Design the sliding strut of a telescoping lid prop. Its lower end swings on a 5 mm pin in a wall fork with a 13 mm gap; that pin is the datum. A second 5 mm pin, 82 mm along, goes through the strut and slides in a channel's slots. The channel is 17.6 mm wide inside, with a 2.5 mm spacer each side of the strut. A keeper pin and the channel's web leave 12.5 mm of height. With the lid up, a pawl 12 mm wide drops in front of the strut's end, about 160.3 mm from the datum, and pushes at 5° to its length. The lid can be lifted 3° past this position, which draws the strut about 3 mm further out of the channel; it then settles back on the pawl. The thrust reaches 800 N, with 100 N across at the wall pin. Splashes of cleaner reach it. We need 4,000 a year.

Stock 12 mm square bar fits all three gaps: 0.5 mm a side in the fork, 0.5 mm in total under the keeper, and 0.3 mm a side in the channel once the spacers are in. So the rod is S235 bar, sawn, drilled in a jig, tumbled and zinc plated, with no machined faces.

Both pin holes are 5.3 mm, for plating and free movement. The bar runs 7 mm past the wall pin, which leaves 4.3 mm of steel behind the hole.

With the lid propped, the upper end is drawn about 0.1 mm short of the pawl. That is too little for the pawl to swing in past a sawn end; it drops in while the lid is lifted the extra 3°, which draws the rod about 3 mm clear. It is sawn 5° off square, at right angles to the pawl's push; a square end would tend to slide the pawl sideways.

If the keeper pin, 147 mm away when the pawl pushes, takes all the cross force, the moment is 100 x 147 = 14.7 Nm. On 288 mm³ that is 51 MPa.

CAD program (FreeCAD, mm):

```python
"""Stay rod. Its top is cut square to the pawl's thrust, so that the pawl neither jams nor creeps out."""

from math import radians, tan

import FreeCAD as App
import Part
from FreeCAD import Vector

STAY_HOLE = 5.3
ROD = 12
ROD_TAIL = 7
ROD_MITRE = 5
SLIDE_PIN_X = 82
ROD_TO = 160.2  # a tenth short of the pawl's nose

lean = ROD / 2 * tan(radians(ROD_MITRE))
outline = [
    Vector(-ROD_TAIL, -ROD / 2, -ROD / 2),
    Vector(ROD_TO + lean, -ROD / 2, -ROD / 2),
    Vector(ROD_TO - lean, -ROD / 2, ROD / 2),
    Vector(-ROD_TAIL, -ROD / 2, ROD / 2),
]
rod = Part.Face(Part.makePolygon(outline + outline[:1])).extrude(Vector(0, ROD, 0))
for x in (0, SLIDE_PIN_X):
    rod = rod.cut(Part.makeCylinder(STAY_HOLE / 2, ROD + 2, Vector(x, -ROD / 2 - 1, 0), Vector(0, 1, 0)))

result = rod
Part.show(result)
```
